An underwater gripper closes when this part is pulled back by a turning M6 × 1 stainless screw: 440 N in normal use, 1 kN at most. It slides 8 mm in a 10 mm guide bore, which it must seal against 0.5 MPa. From the guide's inner end, forward positive, the guide runs from 0 to 43.2 mm and the screw's tip is at 4 mm. Behind the guide is a chamber 17.5 mm wide and 15 mm long, whose two end faces stop the stroke through 2 mm soft washers of 9.5 × 16 mm. In front, a 5 mm cross pin, grooved in its middle third to hold in this part, moves both jaws; it is at 53 mm when they are shut, between jaw plates 5 mm apart. The pin also keeps the part from turning. Thirty a year.

The rod is nut, slide and seal carrier at once. Phosphor bronze runs well on a stainless screw and in a metal bore, so the thread is cut straight into the rod and no separate nut is needed. It is turned to 9.95 mm from bar.

The M6 thread is 19 mm deep. Shut, the screw fills 17 mm of it; after the 8 mm stroke 9 mm still engage, one and a half diameters. A collar of 17 × 3 mm at the rear carries the soft washers: 2 + 3 + 2 + 8 mm fill the chamber's 15 mm.

Two grooves for 1.5 mm O-rings start 33 and 28 mm ahead of the guide's inner end. At full stroke the front one reaches 41 mm, still inside the guide.

The tip is milled to a tongue 4.6 mm thick, which fits between the jaw plates. Beside the drilled pin hole about 21 mm² remain, so 1 kN makes 48 MPa there, the highest pull in the rod.

The model, in CadQuery:

```python
"""Push rod, as it stands with the jaws shut. z points forward, and z = 0 lies 23 mm ahead of the guide's inner end."""

import cadquery as cq

PITCH = {2: 0.4, 2.5: 0.45, 3: 0.5, 4: 0.7, 5: 0.8, 6: 1, 8: 1, 12: 1}  # M8 and M12 are fine threads
RUN_OUT = 3  # pitches drilled past a blind thread
GROOVE = {1.5: (2.1, 1.15), 2: (2.7, 1.55)}  # O-ring cord: groove width and depth, 23 % squeeze
PIVOT_Z = 34
STROKE, PIN_D, TONGUE = 8, 5, (4.6, 8, 5)  # tongue: thickness, length behind and ahead of the pin
PIN_Z = PIVOT_Z - STROKE / 2
ROD_D = 10
ROD_STOP = -23
ROD_COLLAR = (17, 3)
ROD_THREAD = 19
LEAD_SCREW_D = 6
BUFFER = (9.5, 16, 2)  # on each face of the rod's collar: soft ends of the stroke, so that the screw can't wedge
ROD_END = ROD_STOP - BUFFER[2] - STROKE - ROD_COLLAR[1]


def tapped(d, depth):
    """A blind thread, and the core hole beyond it."""
    thread = cq.Workplane("XY", origin=(0, 0, ROD_END)).circle(d / 2).extrude(depth)
    core = (
        cq.Workplane("XY", origin=(0, 0, ROD_END))
        .circle((d - PITCH[d]) / 2)
        .extrude(depth + RUN_OUT * PITCH[d])
    )
    return thread.union(core)


collar = (
    cq.Workplane("XY", origin=(0, 0, ROD_END))
    .circle(ROD_COLLAR[0] / 2)
    .extrude(ROD_COLLAR[1])
    .faces(">Z").edges().chamfer(0.2)
    .faces("<Z").edges().chamfer(0.3)
)
rod = (
    cq.Workplane("XY", origin=(0, 0, ROD_END))
    .circle((ROD_D - 0.05) / 2)
    .extrude(PIN_Z + TONGUE[2] - ROD_END)
    .faces(">Z").edges().chamfer(0.6)
    .union(collar)
)

width, depth = GROOVE[1.5]
for z in (10, 5):
    rod = rod.cut(
        cq.Workplane("XY", origin=(0, 0, z - width))
        .circle(ROD_D)
        .circle(ROD_D / 2 - depth)
        .extrude(width)
    )

rod = rod.cut(tapped(LEAD_SCREW_D, ROD_THREAD))

flats = (
    cq.Workplane("XY", origin=(0, 0, PIN_Z - TONGUE[1]))
    .pushPoints([(0, j * (TONGUE[0] + ROD_D) / 2) for j in (1, -1)])
    .rect(2 * ROD_D, ROD_D)
    .extrude(2 * TONGUE[1])
)
pin_hole = cq.Workplane("XZ", origin=(0, 0, PIN_Z)).circle(PIN_D / 2).extrude(ROD_D / 2, both=True)

result = rod.cut(flats).cut(pin_hole)
```
